This back shell of a toy dog carries its head and tail. Datum: middle of the shoulder axis, x to the tail, z up, mm.

- Lower shell: meets it at z = 0; 2.6 mm screws come up at (−18, ±23) and (141, ±24.5).
- Leg hubs: axes along y at x = 0 and 110, z = 0; 20 mm journals, 35.9 to 40.7 from the middle, each with a 23 mm flange on its inner side. A lug on each, 6 wide, reaches 14.6 from the axis, lies 32.5 to 34.9 from the middle, and in standing points 5.5° tailward of straight down. A forced leg must stop at 95° each way.
- Collar: 69 across, foot centred at x −6.4, z 24.7, leaning 16.5° forward; three 2.2 mm screws on radius 28.5, at 60°, 180° and 300° from tailward; head leads pass inside. A notch in the front of its foot, 35.9 wide and 2.55 high, takes a lip of this shell.
- Tail: root at x 144, z 31, rising at 49.5°; its 4.6 mm neck runs along z.
- Round badge in front, on the x axis: 20.5 across, with ears 5 high out to y = ±14.5 at x −35.5 to −34.
- 200,000 a year.

The lower shell meets this one on the leg axes, so each bearing is a half-round of 20.3 mm, open downward, and the legs can be laid in before closing. At 200,000 a year the part is moulded in ABS with a 2.5 mm wall and drawn straight up.

Everything has to follow that draw. The collar's seat is a flat deck, 2 mm thick, that leans 16.5°. Its holes therefore flare by 19° a side, which lets upright pins leave them. The tail's 4.7 mm hole runs along z, through a boss with a 1.8 mm wall.

Four bosses take the screws and end in 1.5 mm spigots that locate the lower shell. Ribs 2 mm thick stand 13 mm before and behind each leg axis. Their feet are cut to the angle of the lug's flank at 95°, so they meet it flat instead of on an edge. The back panel lies 0.8 mm below the flanks, which leaves 1.7 mm of wall there.

The part in CadQuery (millimetres):

```python
"""Upper torso."""

import math
import cadquery as cq

SHOULDER = (4, 0, 135)
SPINE, SPINE_PITCH = 110, 5.5  # shoulders to hips, falling toward the tail
NECK = (-2, 0, 170.5)
NECK_LEAN = 11
TORSO = cq.Location(SHOULDER, (0, 1, 0), SPINE_PITCH)
HEAD = cq.Location(NECK, (0, 1, 0), -NECK_LEAN)
COLLAR = TORSO.inverse * HEAD  # the neck's frame within the torso
SMALL_CLEAR = 2.4
LARGE_PILOT, LARGE_BOSS = 2.05, 5.4
SPIGOT = 1.5
PIN_DRAFT = 0.6
TORSO_ROWS = (
    (-41, 2, -2, 2, 0, 2.2, 2), (-41, 11, -10, 15, 0, 2.5, 2), (-35, 24.5, -22.5, 22.5, 0, 2.8, 2.2),
    (-21, 37.5, -35.5, 26.5, 0, 3.4, 2.2), (-4, 40.5, -42.5, 31, 0, 4.2, 2.5), (12, 40, -47, 34, 0, 3.4, 2.7),
    (27, 39, -48, 36, 0, 2.4, 2.6), (42, 39, -49, 29, 0, 2.4, 2.7), (60, 38.5, -47.5, 27, 0, 2.4, 3),
    (84, 39.5, -44.5, 31, 0, 2.8, 3.3), (108, 40, -41.5, 34.5, 0, 3.8, 3.9), (132, 40.5, -36.5, 31, 0, 3.6, 3.7),
    (149, 31, -24, 23, 0, 3.1, 3.2), (155, 13, -8, 8, 0, 2.6, 2.6), (155, 2, -2, 2, 0, 2.4, 2.4))
TORSO_WALL, PANEL_STEP = 2.5, 0.8
BACK_PANEL = [(3, 33), (19, 25, 20), (28, 18.5, 20), (41, 5, 12), (62, 3.5, 12), (77, 18, 20), (98, 27, 30), (122, 28, 30), (141, 22, 15), (150, 6.5, 5), (162, 6), (162, 50), (3, 50)]
WITHERS, WITHERS_R = [(8, -24), (38, -24), (48, -15), (48, 15), (38, 24), (8, 24)], 3
CHEST_PLATE = [(-18, 24), (-19, 0), (-18, -9.5), (0, -20.5), (18, -9.5), (19, 0), (18, 24)]
CHEST_PROUD, CHEST_LIP = 1.3, (35.6, 2.4)  # the lip rises into the collar: width and height
FLANK, HUB_PAD = 40.3, 36.6  # outer and inner face of the leg bearings
JOURNAL_D, JOURNAL_PLAY = 20, 0.3
LEG_STOP, STOP_X, STOP_T = 95, 13, 2  # ribs stop a forced leg at this angle each way
TORSO_SCREWS = [(x, side * y) for x, y in ((-18, 23), (141, 24.5)) for side in (-1, 1)]
BADGE_D = 20.5
BADGE_BACK = -34
BADGE_EAR = 14.5
TAIL_ROOT = cq.Plane((144, 0, 31), (0, 1, 0), (math.cos(math.radians(49.5)), 0, math.sin(math.radians(49.5))))
TAIL_NECK = 4.6
TAIL_WALL = 1.8
COLLAR_R = 34.5
COLLAR_H = 10.5
DECK_T = 2
COLLAR_SCREWS = [(28.5, angle) for angle in (60, 180, 300)]
HUB_BACK = 32.5
STOP_LUG = (6, 14.6, 2.4)  # width, reach and thickness


def tan(angle):
    return math.tan(math.radians(angle))


def polar(r, angle):
    return r * math.cos(math.radians(angle)), r * math.sin(math.radians(angle))


def group(*solids):
    """Several solids on one stack, to be joined or cut at once."""
    return cq.Workplane().newObject(solids)


def block(length, width, at, z0, z1, flare):
    """A rectangular bar from z0 up to z1, which widens on its way by the flare."""
    wider = 2 * (z1 - z0) * tan(flare)
    return (
        cq.Workplane("XY", origin=(*at, z0))
        .rect(length, width)
        .workplane(offset=z1 - z0)
        .rect(length + wider, width + wider)
        .loft(ruled=True)
        .val()
    )


def post(at, d, z0, z1, flare=0.0):
    """A round of diameter d at z0, which widens toward z1 by the flare."""
    plane = cq.Plane((*at, z0), (0.8, 0.6, 0), (0, 0, z1 - z0))
    length = abs(z1 - z0)
    if flare:
        solid = cq.Solid.makeCone(d / 2, d / 2 + length * tan(flare), length)
    else:
        solid = cq.Solid.makeCylinder(d / 2, length)
    return solid.moved(cq.Location(plane))


def cored(at, d, mouth, floor):
    """A hole with the least draft, of diameter d half way down."""
    return post(at, d + abs(floor - mouth) * tan(PIN_DRAFT), mouth, floor, -PIN_DRAFT)


def above(z):
    return cq.Solid.makeBox(600, 600, 200, cq.Vector(-300, -300, z))


def below(z):
    return above(z - 200)


def along(solid):
    """Lays a shape that is drawn across the dog (y, z) so that its height runs along x."""
    return solid.moved(cq.Location(cq.Plane.named("YZ")))


def across(solid):
    """Lays a shape that is drawn from the side (x, z) so that its height runs to the left."""
    return solid.moved(cq.Location(cq.Plane.named("XZ")))


def spline_row(rows, u):
    """The row at u (0 to 1) on the cubic B-spline whose control rows these are."""
    last = len(rows) - 3
    knots, t = [0, 0, 0, *range(last + 1), last, last, last], u * last
    k = min(int(t), last - 1)
    d = list(rows[k:k + 4])
    for level in (1, 2, 3):
        for j in range(3, level - 1, -1):
            f = (t - knots[k + j]) / (knots[k + j + 4 - level] - knots[k + j])
            d[j] = [a + (b - a) * f for a, b in zip(d[j - 1], d[j])]
    return d[3]


def evenly(rows, steps, count):
    """Evenly spaced rows along a chain with steps of the given lengths, and the chain's whole length."""
    run = [0]
    for step in steps:
        run.append(run[-1] + step)
    spaced, i = [], 0
    for k in range(count):
        s = run[-1] * k / (count - 1)
        while i < len(run) - 2 and run[i + 1] <= s:
            i += 1
        f = (s - run[i]) / (run[i + 1] - run[i])
        spaced.append([a + (b - a) * f for a, b in zip(rows[i], rows[i + 1])])
    return spaced, run[-1]


def stations(rows, grow, count):
    """Evenly spaced rows (x, y0, y1, z0, z1, ...) of the skin that lies grow outside the given one."""
    fine = [spline_row(rows, k / 700) for k in range(701)]
    if grow:
        xs, size = [r[0] for r in fine], abs(grow)
        moved = []
        for r in fine:
            x = r[0] + grow * (2 * (r[0] - xs[0]) / (xs[-1] - xs[0]) - 1)
            first = max(sum(v <= x - size - 1e-9 for v in xs) - 1, 0)
            last = sum(v <= x + size + 1e-9 for v in xs)
            near = [(n, math.sqrt(max(size ** 2 - (n[0] - x) ** 2, 0))) for n in fine[first:last]]
            edges = [way * (max if grow > 0 else min)(way * n[i] + math.copysign(rise, grow) for n, rise in near) for i, way in ((1, -1), (2, 1), (3, -1), (4, 1))]
            moved.append([x, *edges, *r[5:]])
        fine = [r for r in moved if r[2] - r[1] > 0.7 and r[4] - r[3] > 0.7]
    steps = [math.hypot(b[0] - a[0], max(abs(v - u) for u, v in zip(a[1:5], b[1:5]))) for a, b in zip(fine, fine[1:])]
    return evenly(fine, steps, count)[0]


def half_section(x, y0, y1, base, top, fullness, draft=1.2):
    """Half a section across x: from y1 over the top to y0. Fullness 2 is an ellipse, 6 nearly square."""
    y, half, high = (y0 + y1) / 2, (y1 - y0) / 2, top - base
    lean = min(tan(draft) * abs(high), 0.6 * half)
    turns = [k * math.pi / 200 for k in range(201)]
    rise = [math.sin(t) ** (2 / fullness) if 0 < k < 200 else 0 for k, t in enumerate(turns)]
    fine = [(y + (half - lean * r) * math.copysign(abs(math.cos(t)) ** (2 / fullness), math.cos(t)), base + high * r) for t, r in zip(turns, rise)]
    spaced, length = evenly(fine, [math.dist(a, b) for a, b in zip(fine, fine[1:])], 15)
    points = [cq.Vector(x, *p) for p in spaced]
    ways = [cq.Vector(0, -lean, way * high).normalized() * (length / 14) for way in (1, -1)]
    arch = cq.Edge.makeSpline(points, tangents=ways, parameters=list(range(15)), scale=False)
    return cq.Wire.assembleEdges([arch, cq.Edge.makeLine(points[-1], points[0])])


def torso_skin(grow):
    """The upper half of a smooth solid along x, alike to left and right, a little past the seam."""
    rows = [(x, -w, w, *rest) for x, w, *rest in TORSO_ROWS]
    return cq.Solid.makeLoft([
        half_section(x, y0, y1, mid - (0.5 + abs(grow) / 2), z1, upper)
        for x, y0, y1, z0, z1, mid, upper, lower in stations(rows, grow, 40)
    ])


def torso_room(bosses):
    """The hollow of a torso shell, less the leg bearings' pads, the badge's ribs and the given bosses."""
    pads = [block(26, 12, (x, y * (HUB_PAD + 6)), -3, 50, 0.7 * 1) for x in (0, SPINE) for y in (-1, 1)]
    ribs = [block(16, 1.3, (BADGE_BACK - 6, y * (BADGE_EAR - 2)), -3, 35, 0.6) for y in (-1, 1)]
    return torso_skin(-TORSO_WALL).cut(*pads, *ribs, *bosses)


def leg_bearings():
    return [across(post((x, 0), JOURNAL_D + 6, y * FLANK, y * (HUB_PAD + 1.5), 20)) for x in (0, SPINE) for y in (-1, 1)]


def seam_openings():
    """Leg bearings, the badge's window and the slots for its ears: half of each lies in either shell."""
    ears = [
        cq.Workplane("XY", origin=(BADGE_BACK - 1.65, y * (BADGE_EAR - 1.7), 0))
        .box(1.8, 4, 5.2, centered=(False, True, True))
        .val()
        for y in (-1, 1)
    ]
    return [*(across(post((x, 0), JOURNAL_D + JOURNAL_PLAY, y * (HUB_PAD - 2), y * 45)) for x in (0, SPINE) for y in (-1, 1)),
            along(post((0, 0), BADGE_D + 0.3, -50, BADGE_BACK + 1)),
            *ears]


def back_panel():
    panel = cq.Workplane("XZ", origin=(0, 50, 0)).polyline([p[:2] for p in BACK_PANEL]).close().extrude(100)
    for x, z, r in [p for p in BACK_PANEL if len(p) > 2]:
        panel = panel.edges(cq.selectors.NearestToPointSelector((x, 0, z))).fillet(r)
    return panel.val().cut(torso_skin(-PANEL_STEP))


def withers():
    sketch = cq.Sketch().polygon([*WITHERS, WITHERS[0]]).vertices("not <X").fillet(WITHERS_R)
    return torso_skin(0.3).intersect(cq.Workplane("XY", origin=(0, 0, 15)).placeSketch(sketch).extrude(30, taper=1).val())


def chest_plate():
    plate = cq.Workplane("YZ", origin=(-50, 0, 0)).polyline(CHEST_PLATE).close().extrude(25)
    return torso_skin(CHEST_PROUD).intersect(plate.val())


def chest_lip():
    """Where the chest plate rises into the collar, in the neck's frame."""
    width, height = CHEST_LIP
    lip = cq.Workplane("XY", origin=(2 - COLLAR_R, 0, -COLLAR_H - 1)).box(20, width, height + 1, centered=(True, True, False))
    return lip.val().cut(post((0, 0), 2 * (COLLAR_R - 2.2), -20, 0))


def tail_boss(inset):
    return (
        cq.Workplane(TAIL_ROOT)
        .workplane(offset=-inset)
        .circle(6.3 - inset)
        .workplane(offset=inset - 16)
        .center(0, -5)
        .ellipse(16 - inset, 11.5 - inset, rotation_angle=90)
        .loft(ruled=True)
        .val()
    )


def tail_neck(d):
    middle = TAIL_ROOT.origin - TAIL_ROOT.zDir * (TAIL_WALL / 2)
    return post((middle.x, middle.y), d, TAIL_ROOT.origin.z - 6, TAIL_ROOT.origin.z + 6)


def leg_stops():
    """Ribs before and behind each leg bearing, whose feet meet the flank of the hub's lug"""
    ribs = []
    for x in (0, SPINE):
        for end in (-1, 1):
            flank = above(STOP_LUG[0] / 2).moved(cq.Location((x, 0, 0), (0, 1, 0), -SPINE_PITCH - end * (LEG_STOP - 90)))
            ribs += [block(STOP_T, 12, (x + end * STOP_X, y * (HUB_BACK + 5.8)), -3, 40, PIN_DRAFT).intersect(flank) for y in (-1, 1)]
    return ribs


def deck_holes():
    """Cones about the neck's axis, wide enough to draw along the torso's."""
    return [post((0, 0), 28, -COLLAR_H - DECK_T - 0.5, -COLLAR_H + 1, 19).moved(COLLAR),
            *(post(polar(*at), SMALL_CLEAR - 0.1, -COLLAR_H - DECK_T - 0.1, -COLLAR_H + 1, 19).moved(COLLAR) for at in COLLAR_SCREWS)]


bosses = [post(at, LARGE_BOSS, -4, 40, 0.6) for at in TORSO_SCREWS]
tail_hole = tail_neck(TAIL_NECK + 0.1).intersect(above(-TAIL_WALL - 0.3).moved(cq.Location(TAIL_ROOT)))

result = (
    cq.Workplane(obj=torso_skin(0))
    .cut(group(back_panel()))
    .union(group(withers(), chest_plate(), tail_boss(0), *leg_bearings()))
    .cut(group(above(-COLLAR_H).cut(chest_lip()).moved(COLLAR), below(0)))
    .cut(group(torso_room([*bosses, *leg_stops(), above(-COLLAR_H - DECK_T).moved(COLLAR)])))
    .cut(group(tail_boss(TAIL_WALL).cut(*bosses)))
    .union(group(*(post(at, LARGE_BOSS - 0.8, 1, -SPIGOT) for at in TORSO_SCREWS)))
    .cut(group(*seam_openings(), *deck_holes(), tail_hole))
    .cut(group(*(cored(at, LARGE_PILOT, -2, 12) for at in TORSO_SCREWS)))
)
```
